The lower rear of a round delivery robot needs a cover between its two drive wheels. It hides castors and cables, takes the odd kick, and comes off by itself when a wheel is changed.

From the robot's upright axis and the floor, in mm:

- Cover ring above: starts at z 128, outside radius 267.
- Chassis floor plate: radius 254, z 29 to 32.
- Three mounting blocks on that plate, 22 wide, at the rear and 62° to each side of it; outer faces at radius 255, from z 32 to 76.
- Wheels to left and right: leave them open for at least 15° behind the axle line.
- Charging socket: 24 mm thread, at the rear centre, z 97, for walls up to 4.
- At least 20 free above the floor.
- Wiped with disinfectant. 40 a year.

The cover curves in one direction only, so it doesn't need a forming mould of its own shape. I cut a flat strip of 3 mm ABS on a router, about 656 x 100 mm with its socket hole, and bend it hot over a round form. That suits 40 a year. A laser would char the edge, and ABS gives off toxic fumes under it.

Its inside radius is 255 mm, which lies flat on the three blocks and clears the floor plate by 1 mm. The blocks are bonded to it, so no screw shows outside. Between them the wall spans about 254 mm, and the ends reach 39 mm past the outer blocks.

It stands from z 27 to 127.5. The lower edge hides the floor plate's edge, and 0.5 mm stays open under the cover ring, so the skirt slides out without lifting anything. The ends stop 16.7° behind the axle line.

The socket's hole is 24.4 mm, an easy fit for its thread through a curved wall.

The model, in build123d:

```python
"""Rear skirt."""

import math
from functools import cache
from build123d import *

WALL = 3  # all formed and rolled covers
SEAM = 0.5  # height left open under the cover ring
RING_Z0 = 128
SKIRT_R, SKIRT_Z0, SKIRT_Z1, ARCH_ANGLE = 258, 27, RING_Z0 - SEAM, 16.7  # half the wheel opening
CHARGE_Z, CHARGE_HOLE = 97, 24.4
UP = (0, 0, 1)
UNDER = (Align.CENTER, Align.CENTER, Align.MAX)


def sin(angle):
    return math.sin(math.radians(angle))


def cos(angle):
    return math.cos(math.radians(angle))


def at(x, y, z, way=UP):
    """A place whose z axis points the given way and whose x axis is level."""
    way = Vector(way)
    return Location(Plane((x, y, z), (1, 0, 0) if abs(way.Z) > 0.999 else Vector(UP).cross(way), way))


def radial(angle, r, z, x=0):
    """A place that faces outward, at an angle from the front (toward the left) about the upright through x."""
    return at(x - r * sin(angle), r * cos(angle), z, (-sin(angle), cos(angle), 0))


def sunk(places, depth):
    return [p * Pos(0, 0, -depth) for p in places]


CHARGE = radial(180, SKIRT_R, CHARGE_Z)


def drill(d, places, depth=30):
    """Holes that run in from the given places."""
    with Locations(*sunk(places, -1)):
        Cylinder(d / 2, depth + 1, align=UNDER, mode=Mode.SUBTRACT)


def curved_wall(r, t, z0, z1, middle, half, mode=Mode.ADD, x=0):
    """Part of an upright cylinder wall of outer radius r: half degrees to each side of the angle middle from the front."""
    start = Pos(x, 0) * Rot(0, 0, 90 + middle - half)
    with BuildSketch(Plane(start * Location(Plane.XZ))) as section, Locations((r - t / 2, (z0 + z1) / 2)):
        Rectangle(t, z1 - z0)
    revolve(section.sketch, Axis((x, 0, 0), UP), 2 * half, mode=mode)


@cache
def make_rear_skirt():
    with BuildPart() as skirt:
        curved_wall(SKIRT_R, WALL, SKIRT_Z0, SKIRT_Z1, 180, 90 - ARCH_ANGLE)
        drill(CHARGE_HOLE, [CHARGE], 6)
    return skirt.part


result = make_rear_skirt()
```
